- Carries a snap-off blade and its lock in a steel channel.
- Datum: slider middle, x to the tail, y to the spine, z = 0 on the channel floor.
- Channel: 18.6 x 2.4 mm inside, 9 mm open on top. Front stop, met 0.6 mm past the last notch: a 35 degree slope with its foot then at x = -31.8. Rear stop, met 0.6 mm past the closed notch: a sprung dome, 0.9 mm high, then centred at x = 12.4; a firm pull passes it, and the slider goes back in over it.
- Blade: underside z = 1.2, 5 mm hole at x = -27.5; rear end slants from x = -23.5 (y = -9) to -13.6 (y = 9).
- Two pawls, 3.1 mm bores at (4.2, -5.1) and (-4.2, 5.1), z = 1 to 2.25, turn 20 degrees. Spring between: 3.5 mm across, along y = 0.
- Cap hooks at (8.6, 4) and (-8.6, -4), 3.6 mm long, catch at z = 1.45, shift 2.6 mm each way.
- Cap pushers, down to z = 2.4: y = 1.2 to 2.2, from x = 6.85 to the cap's end wall, and the same half a turn round. The end walls, at x = 15 and -15 and as low, stop the shift against the base.
- Closed, the handle's tail runs through (6.5, 10.8), (12.5, 6.7) and (17.3, 0).
- 196 N along the blade; 500,000 a year.

196 N enters at a peg and leaves at a pawl post, through sections about a millimetre thick. Zinc die casting gives that strength and the fine pockets in one shot; it is then tumbled and painted.

The wings are 18.3 mm wide and 2.1 mm high, 0.15 mm clear all round. A tongue, 12 x 1.05 mm, carries the 4.8 mm peg. The blade pushes 0.775 mm above the tongue's middle, so it sees 16 + 69 = 85 MPa, against about 220 MPa of yield. Its tip is the front stop.

The pawls sit in a pocket open to the top, on 3 mm posts, over a floor 0.85 mm thick. The hook ledges open to the bottom, so the die needs no slides.

A recess under the rear has a 45 degree end that meets the dome. For the way back in, the tongue has a ramp underneath, and the wings' front ends slope so that the channel's lips draw the base down. The upper wing slants away at the rear to stay inside the line of the handle's tail.

The model, in CadQuery:

```python
"""Slider base."""

import math
import cadquery as cq

BLADE_W = 18
BLADE_L = 100
BLADE_ANGLE = 60
HOLE_X = 96
BLADE_Z = 1.2
CHANNEL_W = 20.2
SHEET, BEND_R, ROOM = 0.8, 0.8, 2.4  # strip, inner radius and height under the lips
RACK_PITCH = 5
DOME_X, DOME_D = 166.5, 3.6  # across the ball at the channel's floor, under the radius at its foot
DOME_H = 0.9
SLIDER_X, PEG_D, PEG_R, STEP_GAP = 123.5, 4.8, 0.6, 2.5
CAP_L = 33
IN_STEPS, OVERRUN, PLAY = 6, 0.6, 0.15  # notches inward, travel past the last, and running clearance a side
WING_CHAMFER, BASE_END, BODY_W, BODY_X, BODY_Z, TONGUE_X, TONGUE_W = 0.5, 16.3, 8, 12.4, 3.5, -32, 12
WING_END, LEDGE_END, LEDGE_Y = 6.5, 12, (2.5, 5.6)  # the upper wing slants away, and stays inside the handle when the knife is closed
CLEARWAY_W, CLEARWAY_Z, CLEARWAY_LEAN, LEAD_IN = 4.2, 1.4, 45, (2, 0.45)  # the base meets the dome in a recess, and goes in over it on a ramp
WING_RAMP = 2.2  # the wings' front ends slope up from the tongue's level, so that the lips draw the slider down against the sprung dome
POST_X = 4.2
POST_Y = 5.1
POST_D = 3
PAWL_Z = 1
POCKET = [(0.9, -1.9, 0.4), (0.9, -8.3, 3.1), (8.9, -8.3, 0.6), (11.3, -3.6, 1), (10.3, -1.3, 0.6), (7.1, -0.6, 0.6),
          (7.1, 3.3, 0.8), (2.1, 3.3, 0.6), (2.1, 1.9, 0.4)]  # round one pawl and half of the spring
SHIFT, PUSHER_Y = 2.6, (1.2, 2.2)  # the cap's shift turns one pawl out of its rack
CAP_WALL = 0.9
HOOK_X = 8.6
HOOK_L = 3.6
HOOK_ROOM = 0.2
HOOK_SLOT_R = 0.8
BARB = 0.65
LEDGE_Z = 1.6
RAKE = 1 / math.tan(math.radians(BLADE_ANGLE))
LIP_Z = ROOM + SHEET
FLOOR_Y = CHANNEL_W / 2 - SHEET - BEND_R
BASE_W, WING_Z, DOME_R = CHANNEL_W - 2 * (SHEET + PLAY), ROOM - PLAY, (DOME_D ** 2 / 4 + DOME_H ** 2) / (2 * DOME_H)
IN = IN_STEPS * RACK_PITCH + OVERRUN
SIDES = (1, -1)


def about(middle, length):
    return middle - length / 2, middle + length / 2


def across(width):
    return about(0, width)


def oblong(x, y, radius=0):
    """The corners of a rectangle between pairs of limits."""
    return [(x[i], y[j], radius) for i, j in ((0, 0), (1, 0), (1, 1), (0, 1))]


def turned(corners, side=-1):
    """The corners half a turn round the origin, or as they are for side = 1."""
    return [(side * x, side * y, *rest) for x, y, *rest in corners]


def profile(corners, z, grow=0):
    """A wire at height z from counterclockwise corners (x, y) or (x, y, radius), moved outward by grow."""
    points = [cq.Vector(c[0], c[1], z) for c in corners]
    bends = []
    for i, point in enumerate(points):
        before = (point - points[i - 1]).normalized()
        after = (points (i + 1) if callable(points) else points[(i + 1) % len(points)]) - point
        after = after.normalized()
        half = before.cross(after).z / (1 + before.dot(after))  # tangent of half the turn
        corner = point + (cq.Vector(before.y, -before.x, 0) + before * half) * grow
        radius = corners[i][2] if len(corners[i]) > 2 else 0
        if radius:
            radius += math.copysign(grow, grow * half)
        reach = radius * abs(half)
        bends.append((corner - before * reach, before, corner + after * reach, radius))
    edges = []
    for i, (start, direction, end, radius) in enumerate(bends):
        edges.append(cq.Edge.makeLine(bends[i - 1][2], start))
        if radius:
            edges.append(cq.Edge.makeTangentArc(start, direction, end))
    return cq.Wire.assembleEdges(edges)


def prism(corners, start, end):
    """A straight prism from z = start to end."""
    return cq.Solid.extrudeLinear(profile(corners, start), [], cq.Vector(0, 0, end - start))


def drafted(corners, start, end, angle):
    """A prism from z = start to end that widens by the draft angle."""
    grow = (end - start) * math.tan(math.radians(angle))
    return cq.Solid.makeLoft([profile(corners, start), profile(corners, end, grow)], True)


def hook_slots(reach, top):
    """Where the cap's hooks run, with room to bend inward."""
    slit = oblong(about(HOOK_X, HOOK_L + 2 * (SHIFT + HOOK_ROOM)), (BODY_W / 2 - CAP_WALL - BARB, BODY_W / 2 + PLAY + reach), HOOK_ROOM)
    slit[:2] = [(x, y, HOOK_SLOT_R) for x, y, _ in slit[:2]]
    return [prism(turned(slit, side), 0, top) for side in SIDES]


def base_hollows():
    """The base's underside: room for the barbs under their ledges, and the recess whose sloping end meets the dome."""
    lean = math.radians(CLEARWAY_LEAN)
    stop = DOME_X - (DOME_R - (DOME_R - DOME_H) * math.sin(lean)) / math.cos(lean) - SLIDER_X - IN
    recess = oblong((stop, BASE_END + CLEARWAY_W), across(CLEARWAY_W), CLEARWAY_W / 2 - 0.1)
    return [*hook_slots(BARB + PLAY, LEDGE_Z), drafted(recess, 0, CLEARWAY_Z, -CLEARWAY_LEAN)]


def step(y):
    return BLADE_L + (y + BLADE_W / 2) * RAKE + STEP_GAP - SLIDER_X


wing, guide, (run, rise) = BASE_W / 2, PUSHER_Y[0] - PLAY, LEAD_IN

# Wings with a slanted, ramped step behind the blade, and the body between the lips; its cut-back corners guide the cap's pushers
part = (
    cq.Workplane("YZ")
    .center(0, ROOM / 2)
    .rect(BASE_W, WING_Z - PLAY)
    .extrude(CAP_L, both=True)
    .edges("|X")
    .chamfer(WING_CHAMFER)
)
tip = step(-FLOOR_Y)  # the lower wing goes in first, and tapers to clear the channel's round corner
tail = [(BASE_END, -wing, 1), (BASE_END, 0, 1), (LEDGE_END, LEDGE_Y[0]), (LEDGE_END, LEDGE_Y[1], 1), (WING_END, wing, 1)]
plan = [(tip, -FLOOR_Y, 0.5), (tip + 2 * WING_RAMP, -wing), *tail, (step(wing), wing, 1)]
part = part.intersect(cq.Workplane(obj=prism(plan, 0, LIP_Z)))
for side in SIDES:
    y = side * (BODY_W / 2 + PLAY)
    ramp = cq.Wire.makePolygon(
        [cq.Vector(step(y), y, BLADE_Z), cq.Vector(step(y) + WING_RAMP, y, WING_Z), cq.Vector(step(y), y, WING_Z)],
        close=True,
    )
    part = part.cut(cq.Workplane(obj=cq.Solid.extrudeLinear(ramp, [], cq.Vector(RAKE, 1, 0) * (side * wing))))
body = [(BODY_X, -BODY_W / 2, 0.5), (BODY_X, guide, 0.5), (POCKET[-1][0], guide), (POCKET[-1][0], BODY_W / 2, 0.5)]
part = part.union(cq.Workplane(obj=drafted(body + turned(body), WING_Z, BODY_Z, -1)))

# Tongue and peg, and the ramp that takes the dome down as the slider goes in
part = part.union(cq.Workplane(obj=prism(oblong((TONGUE_X, 0), across(TONGUE_W), 2), PLAY, BLADE_Z)))
peg = (
    cq.Workplane("XY", origin=(HOLE_X - SLIDER_X, 0, BLADE_Z))
    .circle(PEG_D / 2)
    .extrude(LIP_Z - BLADE_Z, taper=1)
    .faces(">Z")
    .edges()
    .fillet(PEG_R)
)
lead_in = (
    cq.Workplane("XZ")
    .polyline([(TONGUE_X, PLAY), (TONGUE_X + run, PLAY), (TONGUE_X, PLAY + rise)])
    .close()
    .extrude(CLEARWAY_W / 2, both=True)
)
part = part.union(peg).cut(lead_in)

# The lock's pocket and posts, and the slots of the cap's hooks
part = part.cut(cq.Workplane(obj=drafted(POCKET + turned(POCKET), PAWL_Z, BODY_Z, 1)))
posts = (
    cq.Workplane("XY", origin=(0, 0, PAWL_Z))
    .pushPoints([(POST_X, -POST_Y), (-POST_X, POST_Y)])
    .circle(POST_D / 2)
    .extrude(WING_Z - PAWL_Z, taper=1)
)
part = part.union(posts)
for room in hook_slots(0, BODY_Z) + base_hollows():
    part = part.cut(cq.Workplane(obj=room))

result = part
```
